- Three upright copper bars, live at 400 V, run up the rear of a steel wall in a switchboard's cable room. This part keeps hands and cables off them. 800 a year, indoors, V0 material.
- Datum: x from the middle bar, y from the wall's rear face, z from the floor.
- Bars: at x = -60, 0 and 60, 6 thick, with rear edges at y = 76.5.
- Insulating combs hold the bars every 200. They are 173.4 wide and reach y = 88.3. The top one ends at z = 1962.
- The lowest comb has a floor at z = 150, reaching 90 to each side and 91.5 back, which closes the lower end.
- The wall has 3.3 holes for tapping screws 4.2 at x = ±96.5, z = 320, 1095 and 1895.
- When a drawer is home, its steel cam reaches through the wall from x = 106 to 142.
- At z = 1942 everything passes a steel barrier. Its opening is 184 wide and reaches y = 93.5; beside the opening, the barrier starts 4.5 off the wall. Above it, the bars run on to z = 1999 under a clear hood.
- Cables rise from y = 105 rearward.

The guard has the same section over its whole height, and 800 pieces of 1.8 m are about 1,450 m a year. That suits an extrusion, sawn to length and milled for its screws. V0 polycarbonate insulates, is tough and does not feed a fire.

The section is a hat with an even 3 mm wall. Inside it measures 174 x 88.5, so it slides over the combs with 0.3 at each side and 0.2 behind, and backs them up. The bars then stand 24 from its sides and 12 from its back.

Outside it is 180 x 91.5, which matches the floor of the lowest comb and passes the barrier's opening with 2 to spare. The flanges reach 103 to each side. Being 3 thick, they slip between wall and barrier with 1.5 left.

It runs from 150 to 1962, from the comb's floor to the top comb's upper face. Six upright slots, 4.5 x 12, take its screws, which are driven just snug. Warmed by 30 K, polycarbonate outgrows the steel wall by 1.4 over the 800 from the middle screws to the top ones, and in a round 4.5 hole a 4.2 screw would have only 0.15 of play each way. The guard stands on the lowest comb's floor and grows upward only, by 3 at the top screws, where a slot gives 3.9 each way.

The model, in build123d:

```python
"""Riser duct. An extruded hat on the back wall, y = 0; it covers the risers and holds their combs."""

import math
from build123d import *

SHEET = 1.5
WEB = 50
MID_Y = 400  # this, WALL_Y, WALL_REAR and RISER_Y count from the cabinet's front
WALL_Y = MID_Y + WEB  # front face of the back wall
WALL_REAR = WALL_Y + SHEET
SMALL_CLEAR = 4.5
EAR = 3  # thickness under a screw's head
BAR_WIDE = 60
RISER_Y = 468
RISER_Z = 150
COMB_THICK = 16
COMB_FLOOR = 4
COMB_BACK = 12
COMB_PITCH, COMBS = 200, 10
COMB_Z = [RISER_Z - COMB_FLOOR + COMB_THICK / 2 + k * COMB_PITCH for k in range(COMBS)]
DUCT_SPAN, DUCT_INSIDE = (RISER_Z, COMB_Z[-1] + COMB_THICK / 2), (174, RISER_Y + BAR_WIDE + COMB_BACK - WALL_REAR)
DUCT_SCREW, DUCT_FLANGE, DUCT_SCREW_Z = 96.5, 103, (320, 1095, 1895)
DUCT_SLOT = 12  # upright: warmed by 30 K, the duct outgrows the wall by 3 at its top screws
SIDES = (-1, 1)


def outline(*corners):
    """A polygon; a corner's third number is its radius."""
    with BuildSketch(mode=Mode.PRIVATE) as sketch:
        Polygon(*[corner[:2] for corner in corners], align=None)
        for radius in {corner[2] for corner in corners if len(corner) == 3}:
            spots = [corner[:2] for corner in corners if corner[2:] == (radius,)]
            fillet([v for v in sketch.vertices() if any(math.dist((v.X, v.Y), spot) < 1e-4 for spot in spots)], radius)
    return sketch.sketch


def folded(path, thick, radius=None):
    """The section of a bent sheet. path follows one face from corner to corner, with the metal on its left."""
    radius = radius or thick
    ways = [(Vector(b) - Vector(a)).normalized() for a, b in zip(path, path[1:])]
    near, far = [], []
    for point, before, after in zip(path, ways[:1] + ways, ways + ways[-1:]):
        across = Vector(point) + Vector(0, 0, 1).cross(before + after) * (thick / (1 + before.dot(after)))
        turn = before.cross(after).Z
        radii = ((), ()) if abs(turn) < 1e-9 else ((radius + thick,), (radius,))[:: 1 if turn > 0 else -1]
        near.append((*point, *radii[0]))
        far.append((across.X, across.Y, *radii[1]))
    return outline(*near, *far[::-1])


def slots(spots, long, wide, angle=0):
    with BuildSketch(mode=Mode.PRIVATE) as sketch:
        with Locations(*spots):
            SlotOverall(long, wide, rotation=angle)
    return sketch.sketch


def pad(sketch, axis, start, end, mode=Mode.ADD):
    """Extrudes a sketch along an axis. Its coordinates are the other two, in the order x, y, z."""
    start, end = sorted((start, end))
    plane = {"x": Plane.YZ.offset(start), "y": Plane.XZ.offset(-end), "z": Plane.XY.offset(start)}[axis]
    return extrude(plane * sketch, amount=end - start, dir=plane.z_dir, mode=mode)


def cut(sketch, axis, start, end):
    pad(sketch, axis, start, end, Mode.SUBTRACT)


half, floor, wall = DUCT_INSIDE[0] / 2, DUCT_INSIDE[1], EAR
with BuildPart() as duct:
    with BuildSketch(Plane.XY.offset(DUCT_SPAN[0])):
        add(folded([(-DUCT_FLANGE, 0), (-half, 0), (-half, floor), (half, floor), (half, 0), (DUCT_FLANGE, 0)], wall, 1.5))
    extrude(amount=DUCT_SPAN[1] - DUCT_SPAN[0], dir=(0, 0, 1))
    cut(slots([(side * DUCT_SCREW, z) for side in SIDES for z in DUCT_SCREW_Z], DUCT_SLOT, SMALL_CLEAR, 90), "y", 0, wall)

result = duct.part
```
